The front bearing of a cutter bar's crank shaft needs a support that reaches over a moving rod. Datum: shaft axis, with the case's rim at z = 0; millimetres.

- Bearing: 22 outside, z = 10 to 17. It stays on the shaft when the support is lifted off by hand.
- The shaft may float 0.2 toward +z.
- Load: 466 N along x, in a mid-stroke jam.
- Case: two 5 mm dowels at (−39, ±23), standing 5 high; M5 threads at (−51, ±23).
- Each M5 screw clamps through a sleeve, 8 outside, that ends at z = 8.
- The rod's big end sweeps a radius of 32 round the axis; its bearing reaches z = 9.5. The rod leaves toward −x, between the dowels.
- The cover's roof is at z = 18.7 as far as x = −42.5, and at z = 8.5 from there to its end wall at x = −57.5. Its side walls stand at y = ±27.5.
- Runs in grease; 100 a year.

The bearing must stay true to the case, so feet, dowel holes and bearing seat are cut in one setting. That suits milling from 6061-T6 plate.

Two arms, 8 mm wide and 8 mm deep, run from a 29 mm hub to knees beside the rod. There they turn down to feet 8 mm thick, the height at which the sleeves end. The inner faces of the knees stand at x = −33, wholly outside the big end's sweep. The arms' underside is at z = 10.2, clear of the rod's bearing.

The seat is 22.01 mm, held between 22.000 and 22.013, so it slides over the outer ring without a press. A 1 mm lip above it starts at z = 17.2 and sets the 0.2 mm float. Its 19.5 mm hole keeps the lip on the outer ring.

Dowel holes are 5.02 mm, for removal by hand. The top, at z = 18.2, clears the roof by 0.5 mm and ends at x = −41, before the roof steps down. The feet clear the low roof and the side walls by 0.5 mm, and the end wall by 1.5 mm.

The part in FreeCAD (millimetres):

```python
"""Bearing bridge. With the cover off, it lifts away by its arms, and leaves the front bearing on the cam shaft."""

import math

import FreeCAD as App
import Part
from FreeCAD import Vector

CUT_Z = 1  # the plane in which the blades meet
RING_SLIP = 0.01
END_FLOAT = 0.2  # of the cam shaft, between the front bearing's outer ring and the bridge's lip
SLIP = 0.02
LEAD_IN = 0.5
EDGE = 0.3
CLEAR = {3: 3.4, 4: 4.5, 5: 5.5, 6: 6.6}
SHAFT_BEARING = (7, 22, 7)  # 627-2RS: bore, outside, width
ROD_BEARING = (25, 37, 7)  # 6805-2RS
WASHER_T = 0.5
DOWEL_D, DOWEL_L = 5, 12  # ISO 2338
BRIDGE_SCREW = (5, 25)
LOBE_W = ROD_BEARING[2]
COLLAR_T = 1.5
FRONT_LOBE_Z = CUT_Z + COLLAR_T  # the front lobe's shoulder
FRONT_FACE_Z = FRONT_LOBE_Z + LOBE_W
OUTER_BEARING_Z = FRONT_FACE_Z + WASHER_T
NOSE_L = 72
NOSE_W = 60
NOSE_HOLE_Y, NOSE_SCREW_X, NOSE_DOWEL_X = 23, -51, -39
CASE_DOWEL_DEPTH, DOWEL_ROOM = 7, 1
BRIDGE_SCREWS, BRIDGE_DOWELS = ([(x, side * NOSE_HOLE_Y) for side in (1, -1)] for x in (NOSE_SCREW_X, NOSE_DOWEL_X))
BRIDGE_HUB_D, BRIDGE_LIP_D, BRIDGE_LIP_T, ARM_W, ARM_BLEND_R = 29, 19.5, 1, 8, 8
KNEE, SHIN_X = (-36, 22), -33  # where each arm turns down to its foot, and the face that the front rod passes
FOOT_W, FOOT_T = 10, 8
BRIDGE_SEAT_D, BRIDGE_UNDER_Z = SHAFT_BEARING[1] + RING_SLIP, OUTER_BEARING_Z + END_FLOAT
BRIDGE_TOP_Z = BRIDGE_UNDER_Z + SHAFT_BEARING[2] + BRIDGE_LIP_T


def seat(d, depth, place, lead_in=LEAD_IN):
    """A fitted bore with its lead-in, upwards from its place."""
    bore = Part.makeCylinder(d / 2, depth, place)
    return bore.fuse(Part.makeCone(d / 2 + lead_in, d / 2, lead_in, place))


def blend(start, end, centre):
    """The short arc of an arm's blend."""
    middle = centre + (start + end - centre * 2).normalize() * ARM_BLEND_R
    return Part.Arc(start, middle, end).toShape()


def bridge_outline():
    """The hub and both arms, with all their blends."""
    hub_r, foot_r = BRIDGE_HUB_D / 2, FOOT_W / 2
    arm_l = math.hypot(*KNEE)
    edge_y = ARM_W / 2
    blend_y = edge_y + ARM_BLEND_R
    # distances of the blends' centres along the arm
    hub_x = math.sqrt((hub_r + ARM_BLEND_R) ** 2 - blend_y ** 2)
    foot_x = arm_l - math.sqrt((foot_r + ARM_BLEND_R) ** 2 - blend_y ** 2)
    crotch_x = blend_y * abs(KNEE[0]) / KNEE[1]

    arms, hub_ends, crotch_ends = [], [], []
    for side in (1, -1):
        knee = Vector(KNEE[0], side * KNEE[1], 0)
        along = knee * (1 / arm_l)
        outward = Vector(side * along.y, -side * along.x, 0)

        hub_centre = along * hub_x + outward * blend_y
        hub_end = hub_centre * (hub_r / (hub_r + ARM_BLEND_R))
        outer_start = along * hub_x + outward * edge_y
        outer_end = along * foot_x + outward * edge_y
        outer_centre = along * foot_x + outward * blend_y
        foot_start = knee + (outer_centre - knee) * (foot_r / (foot_r + ARM_BLEND_R))
        inner_centre = along * foot_x - outward * blend_y
        foot_end = knee + (inner_centre - knee) * (foot_r / (foot_r + ARM_BLEND_R))
        inner_start = along * foot_x - outward * edge_y
        inner_end = along * crotch_x - outward * edge_y

        arms.append([
            blend(hub_end, outer_start, hub_centre),
            Part.LineSegment(outer_start, outer_end).toShape(),
            blend(outer_end, foot_start, outer_centre),
            Part.Arc(foot_start, knee + along * foot_r, foot_end).toShape(),
            blend(foot_end, inner_start, inner_centre),
            Part.LineSegment(inner_start, inner_end).toShape(),
        ])
        hub_ends.append(hub_end)
        crotch_ends.append(inner_end)

    crotch = blend(crotch_ends[0], crotch_ends[1], Vector(-math.hypot(crotch_x, blend_y), 0, 0))
    hub = Part.Arc(hub_ends[1], Vector(hub_r, 0, 0), hub_ends[0]).toShape()
    return Part.Face(Part.Wire(arms[0] + [crotch] + arms[1][::-1] + [hub]))


def foot_outline(x, y):
    """A slot from the knee to the screw."""
    r = FOOT_W / 2
    a, b = Vector(NOSE_SCREW_X, y - r, 0), Vector(x, y - r, 0)
    c, d = Vector(x, y + r, 0), Vector(NOSE_SCREW_X, y + r, 0)
    return Part.Face(Part.Wire([
        Part.LineSegment(a, b).toShape(),
        Part.Arc(b, Vector(x + r, y, 0), c).toShape(),
        Part.LineSegment(c, d).toShape(),
        Part.Arc(d, Vector(NOSE_SCREW_X - r, y, 0), a).toShape(),
    ]))


bridge = bridge_outline().extrude(Vector(0, 0, BRIDGE_TOP_Z))
feet = [foot_outline(KNEE[0], side * KNEE[1]).extrude(Vector(0, 0, FOOT_T)) for side in (1, -1)]
bridge = bridge.multiFuse(feet).removeSplitter()
bridge = bridge.cut(Part.makeBox(NOSE_L, NOSE_W, BRIDGE_UNDER_Z, Vector(SHIN_X, -NOSE_W / 2, 0)))

bridge = bridge.cut(seat(BRIDGE_SEAT_D, SHAFT_BEARING[2], Vector(0, 0, BRIDGE_UNDER_Z)))
bridge = bridge.cut(Part.makeCylinder(BRIDGE_LIP_D / 2, BRIDGE_TOP_Z + 2, Vector(0, 0, -1)))
for x, y in BRIDGE_DOWELS:
    bridge = bridge.cut(seat(DOWEL_D + SLIP, DOWEL_L - CASE_DOWEL_DEPTH + DOWEL_ROOM, Vector(x, y, 0), EDGE))
for x, y in BRIDGE_SCREWS:
    bridge = bridge.cut(Part.makeCylinder(CLEAR[BRIDGE_SCREW[0]] / 2, BRIDGE_TOP_Z + 2, Vector(x, y, -1)))

result = bridge.removeSplitter()
Part.show(result)
```
